- Joins a welding robot's cable port to its connector plate, and houses the supply board and backup battery.
- Datum: the base's flat rear face, its middle line, and the floor.
- Base: four M8 threads, 16 deep, at ±105 across and 34 and 118 high. Its port is 144 wide, from 9 to 66 high.
- Connector plate: 270 wide, from 6 to 142 high, then 84 wide up to 212, with eight M5 screws at ±55 and ±127 across, 14 and 134 high. A cable bracket on it reaches 102 into the box.
- Battery hatch, on the plate's narrow upper part: 84 wide, up to 212 high, two M5 screws at ±34 across, 178 high, which pass through the plate too.
- The robot's turning rim has a radius of 236 about an axis 215 in front of the datum face, and lies 172 to 197 high.
- Dragged cables and plugs: a few hundred newtons. Spatter and dust.
- 2,000 a year.

The box has to be deep enough for the bracket, yet keep its upper part away from the turning rim. I make the main body 116 deep and set the hatch tower back, so that its front stands 243 from the turning axis and clears the rim by 7.

At 2,000 a year a gravity die in A356 pays. Everything opens to the rear with at least 1 degree of draft: the room, the tower, the screw posts and the cable opening in the front wall. So no sand core is needed. Walls are 6 thick and the front wall 9; spot-faced from inside, it leaves 8 under the M8 heads.

The M5 posts are 15 across at their roots, run the full depth and merge with the walls, which feeds them and stiffens the long sides. Front and rear faces carry 2 mm of stock and are milled flat for the joints. Then the box is drilled, tapped and painted.

The model, in FreeCAD:

```python
"""Connector box. x runs forward from the robot's turning axis, so the datum face lies at x = -215; y runs to the left from the middle line, and z up from the floor."""

import math
import FreeCAD as App
import Part
from FreeCAD import Vector


def grid(across, high, centre=(0, 0)):
    return [(centre[0] + i * across / 2, centre[1] + j * high / 2) for i, j in ((-1, -1), (1, -1), (1, 1), (-1, 1))]


DRAFT = math.tan(math.radians(1.5))
ALLOY_STOCK = 2
DRILL_POINT = 140
PITCH = {2.5: 0.45, 3: 0.5, 4: 0.7, 5: 0.8, 6: 1, 8: 1.25, 10: 1.5, 12: 1.75, 16: 2}
CLEAR = {3: 3.4, 4: 4.5, 5: 5.5, 6: 6.6, 8: 9, 10: 11, 12: 13.5, 16: 18}
PORT_X, BOX_HALF, BOX_BOTTOM, BOX_TOP = -215, 135, 6, 142
BOX_SCREWS = grid(210, 84, (0, 76))
BOX_REAR, BOX_WALL, BOX_FRONT_WALL = -331, 6, 9
TOWER_HALF, TOWER_TOP, TOWER_FRONT = 42, 212, -243
PLATE_SCREWS = [(y, z) for y in (-127, -55, 55, 127) for z in (14, 134)]
BATTERY_SCREWS = [(-34, 178), (34, 178)]
# Outlines are y0, y1, z0, z1, corner radius
BOX_OUTLINE = (-BOX_HALF, BOX_HALF, BOX_BOTTOM, BOX_TOP, 8)
X = Vector(1, 0, 0)


def inset(outline, by, least=1.5):
    """The outline moved inward; its round corners keep the least radius."""
    y0, y1, z0, z1, r = outline
    return (y0 + by, y1 - by, z0 + by, z1 - by, max(r - by, least))


def profile(level, outline):
    """The wire of an outline, square to the x axis."""
    y0, y1, z0, z1, r = outline
    k = r * math.sqrt(0.5)
    arcs = []
    for y, z, i, j in ((y0 + r, z0 + r, -1, -1), (y1 - r, z0 + r, 1, -1), (y1 - r, z1 - r, 1, 1), (y0 + r, z1 - r, -1, 1)):
        ends = [Vector(level, y + i * r, z), Vector(level, y, z + j * r)]
        if i * j < 0:
            ends.reverse()
        arcs.append((ends[0], Vector(level, y + i * k, z + j * k), ends[1]))
    edges = []
    for arc, following in zip(arcs, arcs[1:] + arcs[:1]):
        edges.append(Part.Arc(*arc).toShape())
        edges.append(Part.LineSegment(arc[2], following[0]).toShape())
    return Part.Wire(edges)


def drafted(outline, start, end, edge=0, slope=DRAFT):
    """A body that has its outline at start and narrows towards end; edge rounds the far end."""
    far = inset(outline, slope * abs(end - start))
    body = Part.makeLoft([profile(start, outline), profile(end, far)], True, True)
    if edge:
        body = body.makeFillet(edge, [e for e in body.Edges if abs(e.CenterOfMass.x - end) < 0.01])
    return body


def connector_box_casting():
    rear, front = BOX_REAR - ALLOY_STOCK, PORT_X + ALLOY_STOCK
    tower = (-TOWER_HALF, TOWER_HALF, BOX_TOP - 40, TOWER_TOP, 8)
    slope = DRAFT * 0.7

    room = drafted(inset(BOX_OUTLINE, BOX_WALL), rear, PORT_X - BOX_FRONT_WALL, slope=slope)
    room = room.fuse(drafted(inset(tower, BOX_WALL), rear, TOWER_FRONT - BOX_WALL, slope=slope)).removeSplitter()
    for y, z in PLATE_SCREWS + BATTERY_SCREWS:
        room = room.cut(Part.makeCone(15 / 2 - slope * (front - rear), 15 / 2, front - rear, Vector(rear, y, z), X))

    box = drafted(BOX_OUTLINE, rear, front, slope=slope)
    box = box.fuse(drafted(tower, rear, TOWER_FRONT, edge=4, slope=slope)).removeSplitter()
    box = box.cut(room)
    return box.cut(drafted((-60, 60, 22, 70, 12), PORT_X - BOX_FRONT_WALL - 1, front + 1, slope=2 * DRAFT))


box = connector_box_casting()

# rear face
box = box.cut(Part.makeBox(ALLOY_STOCK + 1, 350, 285, Vector(BOX_REAR - ALLOY_STOCK - 1, -175, -35)))

# screw seats
for y, z in BOX_SCREWS:
    box = box.cut(Part.makeCylinder(18 / 2, 3.2, Vector(PORT_X - 8, y, z), -X))

# plate screws: M5, drilled 15 deep and tapped 12 deep
r, core = 5 / 2, (5 - PITCH[5]) / 2
point = 15 + core / math.tan(math.radians(DRILL_POINT / 2))
section = [(-0.2, 0), (-0.2, r), (12, r), (12, core), (15, core), (point, 0), (-0.2, 0)]
cutter = Part.Face(Part.makePolygon([Vector(x, y, 0) for x, y in section])).revolve(Vector(0, 0, 0), X, 360)
for y, z in PLATE_SCREWS + BATTERY_SCREWS:
    box = box.cut(cutter.translated(Vector(BOX_REAR, y, z)))

# front face
box = box.cut(Part.makeBox(ALLOY_STOCK + 1, 350, 215, Vector(PORT_X, -175, -35)))

# box screws
for y, z in BOX_SCREWS:
    box = box.cut(Part.makeCylinder(CLEAR[8] / 2, 10.2, Vector(PORT_X - 10, y, z), X))

result = box.removeSplitter()
Part.show(result)
```
